A robot's tail box needs a cover that also holds its contents still. Datum: spine line, x forward, y left, z up.

- The box rim is at z = 20.5, from x = −77 to 22 and y = −32 to 32, with 2 mm walls. Inside, the room ends in front at a cross wall, whose rear face is at x = 11.5. Ahead of that wall stands a servo's cradle, up to z = 19.8, which the cover roofs too.
- Only two M3 screws are allowed, from below, at (7.4, −24) and (−43, 10.7); their seats are at z = −16.5.
- Battery: 76 × 35 mm, centred at (−36, −12), top at z = 10.5. A soft foam pad, 56 × 28 × 6 mm, goes between it and the cover, and must press on the battery without prising the cover open.
- A circuit board, 66 mm long and 1.6 mm thick, stands upright, centred at x = −22, y = 27.05, with its top edge at z = 19. Steady that edge.
- A 3 mm lamp shows at (−69, −25.5).

Knocks and dust. Ten a year, opened to change batteries.

The hard part is pressing on a battery with only two screws. Foam squeezed to one side of the line between them would tilt the cover. So only a small step, 24 × 14 mm, squeezes the pad, from 6 to 4 mm. It is centred at (−20, −5), and the screws' line passes there at y = −5.1. The rest of the platform stands at z = 16.5, where the pad just touches and only cushions. Five pockets hollow it out beside the step.

I print the lid in PA12 powder for ten a year. The plate is 2 mm thick, and a rim 1.2 mm deep drops inside the walls with 0.3 mm of play.

Two 7.5 mm posts reach down to the seats and hold brass inserts, since the lid is opened often. A groove 2.05 mm wide takes 1.5 mm of the board's upper edge. The block round this groove is 5.6 mm wide. Centred on the board, it would reach y = 29.85, only 0.15 mm from the box's wall, and might jam there in printed nylon. So it sits 0.15 mm further in: its outer side is at y = 29.7, which gives it the rim's 0.3 mm. The lamp has a 3.2 mm hole.

The part in FreeCAD (millimetres):

```python
"""Tail lid."""

import FreeCAD as App
import Part
from FreeCAD import Vector

WALL = 2
PLAY = 0.3
WEB_FRONT, WEB = 14, 2.5
WEB_BACK = WEB_FRONT - WEB
PORT_AT = 23.5
PCB = 1.6
BUS_SOCKET = (5.5, 14.5, 12.4)
POST_D = 7.5
SEAT_H = 6
INSERT_D = 4
INSERT_HOLE = 6.5
TAIL_FRONT, TAIL_L, TAIL_W, TAIL_H, TAIL_EDGE, LID_T = 22, 99, 64, 45, 1.5, 2
TAIL_END = TAIL_FRONT - TAIL_L
LAMP_AT, LAMP_D = (-69, -25.5), 3
TAIL_POSTS = [(7.4, -24), (-43, 10.7)]
LID_RIM = 1.2
BATTERY = (76, 35, 31)
BATTERY_AT = (-36, -12)
PAD = (56, 28)
PAD_T = 6
PAD_STEP, PAD_STEP_AT = (24, 14), (-20, -5)  # squeezes the pad on the line between the lid's two posts, so that the lid stays shut
TAIL_PCB, TAIL_PCB_X, GROOVE, GROOVE_PLAY = (66, 38), -22, 1.5, 0.45  # stands in grooves along the left wall
TAIL_PCB_Y = PORT_AT + BUS_SOCKET[0] / 2
BATTERY_TOP = -TAIL_H / 2 + WALL + BATTERY[2]
TAIL_RIM = TAIL_H / 2 - LID_T
PAD_FITTED = PAD_T * 2 / 3


def tail_plate(z, height, inset=0, front=TAIL_FRONT):
    """Plate with the tail's outline and rounded corners, from z upwards."""
    plate = Part.makeBox(front - TAIL_END - 2 * inset, TAIL_W - 2 * inset, height,
                         Vector(TAIL_END + inset, -TAIL_W / 2 + inset, z))
    corners = [e for e in plate.Edges if e.BoundBox.ZLength > height / 2]
    return plate.makeFillet(TAIL_EDGE, corners)


def block(length, width, height, x, y, z):
    """Box centred on x and y, from z upwards."""
    return Part.makeBox(length, width, height, Vector(x - length / 2, y - width / 2, z))


seat = -TAIL_H / 2 + SEAT_H

lid = tail_plate(TAIL_RIM, LID_T)
lid = lid.makeFillet(1, [e for e in lid.Edges if e.CenterOfMass.z > TAIL_H / 2 - 0.01])
rim = tail_plate(TAIL_RIM - LID_RIM, LID_RIM, WALL + PLAY, WEB_BACK + WALL)
rim = rim.cut(tail_plate(TAIL_RIM - LID_RIM, LID_RIM, WALL + PLAY + LID_RIM, WEB_BACK + WALL))
posts = [Part.makeCylinder(POST_D / 2, TAIL_H / 2 - seat - 1, Vector(x, y, seat)) for x, y in TAIL_POSTS]
inserts = [Part.makeCylinder(INSERT_D / 2, INSERT_HOLE, Vector(x, y, seat)) for x, y in TAIL_POSTS]
lid = lid.multiFuse([rim] + posts).removeSplitter().cut(inserts)

# platform for the battery's pad with its step, and the controller's upper groove
x, y = BATTERY_AT
z = BATTERY_TOP + PAD_T
platform = block(*PAD, TAIL_H / 2 - z - 1, x, y, z)
pockets = [
    block(PAD[0] / 3 - 4, PAD[1] / 2 - 4, TAIL_H / 2 - WALL - z, x + i * PAD[0] / 3, y + j * PAD[1] / 2, z)
    for i in (-1, 0, 1)
    for j in (-0.5, 0.5)
]
lid = lid.fuse(platform).removeSplitter().cut(pockets)
step = block(*PAD_STEP, TAIL_H / 2 - BATTERY_TOP - PAD_FITTED - 1, *PAD_STEP_AT, BATTERY_TOP + PAD_FITTED)
lid = lid.fuse(step).removeSplitter()

holder_y = TAIL_W / 2 - WALL - PLAY  # flush with the rim, clear of the box's wall
holder = block(TAIL_PCB[0] - 12, PCB + 4, TAIL_H / 2 - TAIL_PCB[1] / 2,
               TAIL_PCB_X, holder_y - (PCB + 4) / 2, TAIL_PCB[1] / 2 - GROOVE)
lid = lid.fuse(holder).removeSplitter()
groove = block(TAIL_PCB[0] + 2 * PLAY, PCB + GROOVE_PLAY, TAIL_PCB[1] + 2 * GROOVE_PLAY,
               TAIL_PCB_X, TAIL_PCB_Y + PCB / 2, -TAIL_PCB[1] / 2 - GROOVE_PLAY)
lamp = Part.makeCylinder(LAMP_D / 2 + 0.1, WALL, Vector(*LAMP_AT, TAIL_H / 2 - WALL))
lid = lid.cut([groove, lamp]).removeSplitter()

result = lid
Part.show(result)
```
